The hollow base of our robot is open underneath and has to be closed against dust and splashed coolant, to IP54. The cover also anchors the robot's cable trunk.

Datum: the swivel axis; x points forward. The base has a recess Ø388 and 4 mm deep on its underside, with eight M6 threads on Ø372, the first at 22.5°. Its floor holds a foam ring, Ø349 to Ø361, that the cover must press on. Below the base only 5 mm remains to the foundation.

On the inside, a cable cleat stands at x −130 with two M6 screws, at y ±42. It grips a 53 mm trunk that twists as the robot swivels. Water that does get in must leave through a porous M10 × 1 plug on the axis. 1,500 a year.

A flat disc does this job: S235 sheet, 4 mm thick, laser-cut to Ø386. It fills the recess flush and leaves the full 5 mm below for low screw heads. The 1 mm gap at the rim lets it drop in without fitting.

Eight 6.6 mm holes pull it on to the iron outside the foam ring. Metal meets metal there, so the ring's squeeze is set by its groove and not by the fitter.

The cleat and the drain plug screw straight into the plate. Four millimetres give four turns of M6 or M10 × 1, enough for a cleat that only steadies cables, and no nuts are needed where nobody can reach. The screw threads pass through the sheet, so they get sealant. Threads are drilled and tapped in a jig after cutting, and the plate is painted against standing water.

The model, in CadQuery:

```python
"""Floor cover."""

import cadquery as cq

PLATE = 4
FLOOR_D = 386
CLEAT_X = -130
CLEAT_PITCH = 84
CLEARANCE = {3: 3.4, 4: 4.5, 5: 5.5, 6: 6.6, 8: 9, 10: 11, 12: 13.5, 16: 17.5, 20: 22}

# A flat piece on z = 0, with round holes
plate = (
    cq.Workplane("XY")
    .circle(FLOOR_D / 2)
    .extrude(PLATE)
    .faces(">Z")
    .workplane(origin=(0, 0, PLATE))
    .polarArray(186, 22.5, 360, 8)
    .hole(CLEARANCE[6])
)

# cleat threads
plate = (
    plate.faces(">Z")
    .workplane(origin=(CLEAT_X, 0, PLATE))
    .pushPoints([(0, -CLEAT_PITCH / 2), (0, CLEAT_PITCH / 2)])
    .hole(6)
)

# drain
result = plate.faces(">Z").workplane(origin=(0, 0, PLATE)).hole(10)
```
